A drone's fuselage has six upright frames, and this straight bar ties them together high on one side. Measured aft from the nose, the frames stand at 550–568, 1,000–1,012, 1,380–1,392, 1,940–1,952, 2,443–2,455 and 2,780–2,792 mm. The bar runs 205 mm from the centreline and climbs aft at 6.9°. It must reach into both end frames without standing out of their outer faces, because other parts bear there. In a 3.8 g pull-up it carries about 3.5 kN along its length, which can reverse, and about 20 N m of local bending where the bays rack. We need 48 a year.

The load is mostly axial with a little bending, so a thin round tube suits it, and drawn 6061-T6 only needs sawing. I take 25 × 1 mm. Its 75 mm² sees 46 MPa from 3.5 kN, and the 20 N m adds another 46, against a yield of 276.

In compression the longest free length counts: 548 mm between the third and fourth frames, or 552 along the slope. A pin-ended tube of this size buckles there at about 12 kN, so the reversed load is safe.

The space along the slope is 2,258 mm. I cut the tube to 2,253, because its square ends tilt by 6.9° and their corners would otherwise stand out of the frames. There are no holes: it is bonded where it passes through each frame, and a drilled hole would only weaken it.

The part in OpenSCAD (millimetres):

```openscad
// Upper longeron. z runs along the tube, aft from its front end at z = 0.

$fn = 96;

POD_RISE = 6.9;
CONE_END = 550;
FIREWALL = [2780, 12];  // front face, thickness
LONGERON_D = 25;
LONGERON_WALL = 1;

UPPER_LONG = round((FIREWALL[0] + FIREWALL[1] - CONE_END) / cos(POD_RISE)) - 5;

module annulus(d, wall) {
    difference() {
        circle(d = d);
        circle(d = d - 2 * wall);
    }
}

linear_extrude(height = UPPER_LONG)
    annulus(LONGERON_D, LONGERON_WALL);
```
